Air passes from a removable dirt bin to the fan of a robot vacuum cleaner through a joint that opens each time the bin is emptied. It needs a seal.

1. Datum: centre of the bin's outlet. The outlet is a collar with a 55 × 15 opening and a 1.6 rim.
2. Facing it, parallel and 3.5 away, is the fan's flange: flat, 64 × 23.6, with a 52 × 12 window. The seal stays on this side.
3. Both faces lean 12° from upright. The bin comes down vertically and may sit 0.6 to either side.
4. Suction is 1.6 kPa, with fine dust in the air.
5. The bin must go in by hand.
6. 100,000 a year.

The bin is pushed home by hand, so the seal has to be soft: closed-cell foam, cut from sheet with a steel-rule die. Closed cells also keep air from leaking through the material itself. The sheet has an adhesive back, which holds the seal on the fan's flange when the collar rubs it.

It is 5 thick for the 3.5 gap, a squeeze of 30 %. Because the faces lean 12°, that 1.5 of squeeze builds up over the last 1.5 / sin 12° = 7 mm of the bin's way, so the collar rubs the foam over that stretch only. Between upright faces it would scrape across the foam for about 20 mm, fully squeezed.

The outline is 63 × 23 with a 52 × 12 window, a border of 5.5 all round. The collar's rim lands 1.5 outside the window and 2.4 inside the outer edge, so it stays fully on the foam when the bin sits 0.6 off. The window matches the flange's, so no foam overhangs it.

The model, in FreeCAD:

```python
"""Fan gasket, drawn unsqueezed. Its origin is the middle of the face that meets the collar, 1.5 to the bin's side of the datum; z points to the fan's flange."""

import FreeCAD as App
import Part
from FreeCAD import Vector

GASKET_T = 5
OUTLET = (55, 15)


def prism(x0, x1, y0, y1, r, z0, z1):
    """A block from z0 to z1, its upright edges rounded by r."""
    box = Part.makeBox(x1 - x0, y1 - y0, z1 - z0, Vector(x0, y0, z0))
    upright = [e for e in box.Edges if e.BoundBox.XLength < 0.01 and e.BoundBox.YLength < 0.01]
    return box.makeFillet(r, upright)


def frame_seal(w, h, r, border):
    """A seal's outline and its window."""
    return [(less - w / 2, w / 2 - less, less - h / 2, h / 2 - less, max(r - less, 1)) for less in (0, border)]


GASKET = frame_seal(OUTLET[0] + 8, OUTLET[1] + 8, 3, 5.5)

result = prism(*GASKET[0], 0, GASKET_T).cut(prism(*GASKET[1], 0, GASKET_T))
Part.show(result)
```
